Each rotor of our drone needs a bracket that holds the motor on the end of its arm and serves as the landing foot.

Datum: where the motor's upright axis crosses the arm's axis. The arm is a 25 mm (h9) tube with 1 mm wall. It has a 3.1 mm hole at the datum, straight through from side to side, for pegs against twisting. From 35 mm outboard the tube must stay free for the motor leads. The landing surface is 24 mm below the datum.

The motor stands above the tube. Its base is a 30 mm disc with four 8.5 mm lugs, whose M4 threads lie on a 30 mm circle, at 45 degrees to the arm.

Thrust is 50 N upward, torque 1.4 N m about the motor's axis, and a hard landing pushes up with about 50 N. The depot must be able to take motor and bracket off the tube together. 3,600 a year, outdoors.

Motor seat, tube clamp and foot can share one section, so I extrude it in 6063-T6 and saw it to 54 mm. That uses some 194 m of profile a year, enough to pay for a die.

A 31 mm ring is bored to 25.05 mm. Below it, an 8 mm fin reaches to 24 mm below the datum as the foot. A 1 mm slit splits the fin, and three M3 screws across it close the ring on the tube.

The motor sits on a flange 34 mm wide and 3.2 mm thick. Its M4 screws go in from below through 8 mm pockets that cut into the ring. The clamp screws stand 17.5 mm apart, between and beyond those pockets. The rounded screw heads clear the tube by about 1.6 mm, and the tube then covers them, so motor and mount come off together.

An M3 thread on each side, spot-faced for its head, takes the screw that pegs the tube.

CAD program (OpenSCAD, mm):

```openscad
// Motor mount.

$fn = 96;

AXIS_Z = 24;  // the aircraft rests on the fins of its motor mounts
CLEAR_M3 = 3.4;
CLEAR_M4 = 4.5;
PROFILE_FILLET = 0.6;
LEAD_IN = 0.4;
MOUNT_L = 54;
MOUNT_W = 34;
MOUNT_TOP = 16.5;
MOUNT_FLANGE = 3.2;
MOUNT_RING_D = 31;
FIN_W = 8;
RING_FILLET = 1.2;
SLIT_W = 1;
MOUNT_SEAT = 25.05;  // H7; the three clamp screws draw this play shut
CLAMP_PITCH = 17.5;
CLAMP_DROP = 19.5;
SPOT_D = 6;
SPOT_Y = 15.1;
MOTOR_PCD = 30;  // 4 x M4 on 30, the pattern of 42 and 43 mm motors
MOTOR_POCKET_D = 8;
CLAMP_XS = [-CLAMP_PITCH, 0, CLAMP_PITCH];
eps = 0.01;

// The extrusion: motor flange, clamp ring and fin. The slit is sawn afterwards.
module mount_profile(bore = MOUNT_SEAT) {
    difference() {
        offset(r = PROFILE_FILLET) offset(delta = -PROFILE_FILLET)
        offset(r = -RING_FILLET) offset(delta = RING_FILLET)
        union() {
            circle(d = MOUNT_RING_D);
            translate([-MOUNT_W / 2, MOUNT_TOP - MOUNT_FLANGE])
                square([MOUNT_W, MOUNT_FLANGE]);
            translate([-FIN_W / 2, -AXIS_Z])
                square([FIN_W, AXIS_Z]);
        }
        circle(d = bore);
    }
}

module lead_in() {
    translate([-MOUNT_L / 2 - eps, 0, 0])
        rotate([90, 0, 90])
            cylinder(r1 = MOUNT_SEAT / 2 + LEAD_IN + eps,
                     r2 = MOUNT_SEAT / 2 - eps,
                     h = LEAD_IN + 2 * eps);
}

module motor_holes() {
    for (k = [0:3])
        rotate(45 + 90 * k)
            translate([MOTOR_PCD / 2, 0, MOUNT_TOP - MOUNT_FLANGE]) {
                translate([0, 0, -2 * AXIS_Z])
                    cylinder(d = MOTOR_POCKET_D, h = 2 * AXIS_Z);
                translate([0, 0, -eps])
                    cylinder(d = CLEAR_M4, h = MOUNT_FLANGE + 2 * eps);
            }
}

module side_holes() {
    for (side = [90, -90])
        rotate([side, 0, 0]) {
            translate([0, 0, -eps])
                cylinder(d = 3, h = MOUNT_RING_D / 2 + 2 * eps);
            translate([0, 0, SPOT_Y])
                cylinder(d = SPOT_D, h = MOUNT_RING_D / 2 - SPOT_Y + eps);
        }
}

module clamp_holes() {
    for (x = CLAMP_XS)
        translate([x, 0, -CLAMP_DROP]) {
            rotate([-90, 0, 0]) cylinder(d = CLEAR_M3, h = FIN_W);
            translate([0, eps, 0])
                rotate([90, 0, 0]) cylinder(d = 3, h = FIN_W);
        }
}

module slit() {
    translate([-MOUNT_L / 2 - eps, -SLIT_W / 2, -AXIS_Z - eps])
        cube([MOUNT_L + 2 * eps, SLIT_W, AXIS_Z + eps]);
}

difference() {
    rotate([90, 0, 90])
        linear_extrude(height = MOUNT_L, center = true, convexity = 6)
            mount_profile();
    lead_in();
    motor_holes();
    side_holes();
    clamp_holes();
    slit();
}
```
